- Job: holds a small camera upright behind a robot's chest, on a level deck.
- Datum: the deck's top, midway between two M3 nuts that are 16 apart, side by side.
- Camera: a 10 g board, 32 x 32, with Ø2.9 holes 28 apart both ways. Its back face stands 2.5 behind the datum, its lens axis 46 up.
- On the board's back a plug socket, 9 wide, sticks out 4; its underside is 38 up.
- The lead rises through a grommet in the deck whose rim begins 9.5 behind the datum.
- The deck ends 14.5 in front of the datum.
- The lens presses lightly on a foam ring in front of it.
- Needed: 50 a year.

Ten grams and a soft push from the foam need little strength, so one L of 1.5 mm aluminium sheet will do, laser-cut and folded. Its foot points forward under the camera, where the two screws are reached from above before the camera goes on.

The upright has to fit between the board's socket and the grommet. Its back face lies 8.5 mm behind the datum, 1 mm clear of the grommet. Two pressed-in M2.5 standoffs, 6 long with the sheet, then leave 4.5 mm behind the board, just more than the socket's 4. Below the socket the sheet also stops 37 mm up, 1 mm under it, so the plug and its lead stay free.

That height reaches only the board's two lower holes, at 32 mm. They are enough for this mass. A pressed-in standoff of this size needs about 6 mm from its centre to any edge, or the sheet bulges and grips it poorly. The bracket is therefore 40 wide, which gives 6 mm to each side; a width of 37 would give only 4.5 mm. For the same reason the upright rises to 38 mm on both sides of the socket, 6 mm above the standoffs' centres, where 37 mm would give only 5 mm. The notch between, which keeps the sheet at 37 mm under the socket, is 16 wide: 3.5 mm more than the socket on each side, and nowhere nearer than 7.8 mm to a standoff's centre.

CAD program (build123d, mm):

```python
"""Camera bracket. The brief's datum is at (0, -43.5, 118); the front is toward -y, and z is up."""

from build123d import *

SIDES = (1, -1)
SHEET = 1.5
CLEAR = {2: 2.2, 2.5: 2.9, 3: 3.4, 4: 4.5, 8: 9}  # clearance holes
STANDOFF_HOLE = {2.5: 4.2, 3: 4.2, 4: 7.1}
LENS_Z = 164
DECK_Z = 118
CAMERA_Y = -41
CAMERA_HOLES = 28
CAMERA_POST = 6
CAMERA_SCREWS = [(s * 8, -43.5) for s in SIDES]
TO_Y = {s: Rot(-s * 90, 0, 0) for s in SIDES}


def strip(plane, thickness, *points):
    """The section of a bent sheet along its middle line, with an inside radius of one thickness."""
    line = [Vector(p) for p in points]
    ways = [(b - a).normalized() for a, b in zip(line, line[1:])]
    normals = [Vector(-w.Y, w.X) for w in ways]
    mitres = [normals[0], *((a + b) / (1 + a.dot(b)) for a, b in zip(normals, normals[1:])), normals[-1]]
    left, right = ([p + m * (s * thickness / 2) for p, m in zip(line, mitres)] for s in SIDES)
    with BuildSketch(plane) as sketch:
        Polygon(*right, *left[::-1], align=None)
        for k, (a, b) in enumerate(zip(ways, ways[1:]), 1):
            inner, outer = (left, right) if a.cross(b).Z > 0 else (right, left)
            fillet(sketch.vertices().sort_by_distance(inner[k])[0], thickness)
            fillet(sketch.vertices().sort_by_distance(outer[k])[0], 2 * thickness)
    return sketch.sketch


def holes(diameter, places, depth=12):
    """Holes through a thin wall: along z of each place, half the depth to either side."""
    with Locations(*places):
        Cylinder(diameter / 2, depth, mode=Mode.SUBTRACT)


CAMERA_PLACE = Pos(0, CAMERA_Y, LENS_Z) * TO_Y[-1]
CAMERA_POSTS = [(s * CAMERA_HOLES / 2, -CAMERA_HOLES / 2) for s in SIDES]

web, foot = CAMERA_Y + CAMERA_POST - SHEET / 2, DECK_Z + SHEET / 2
with BuildPart() as piece:
    extrude(strip(Plane.YZ, SHEET, (web - 14.5, foot), (web, foot), (web, LENS_Z - 8)), 20, both=True)  # 6 from each standoff's centre to side and top
    with Locations((0, web, LENS_Z - 8)):  # a notch, 1 deep, keeps the sheet clear of the socket and its plug
        Box(16, 4, 2, mode=Mode.SUBTRACT)
    holes(CLEAR[3], [Pos(*p, foot) for p in CAMERA_SCREWS], 4)
    holes(STANDOFF_HOLE[2.5], [CAMERA_PLACE * Pos(*p, -CAMERA_POST) for p in CAMERA_POSTS])

result = piece.part
```
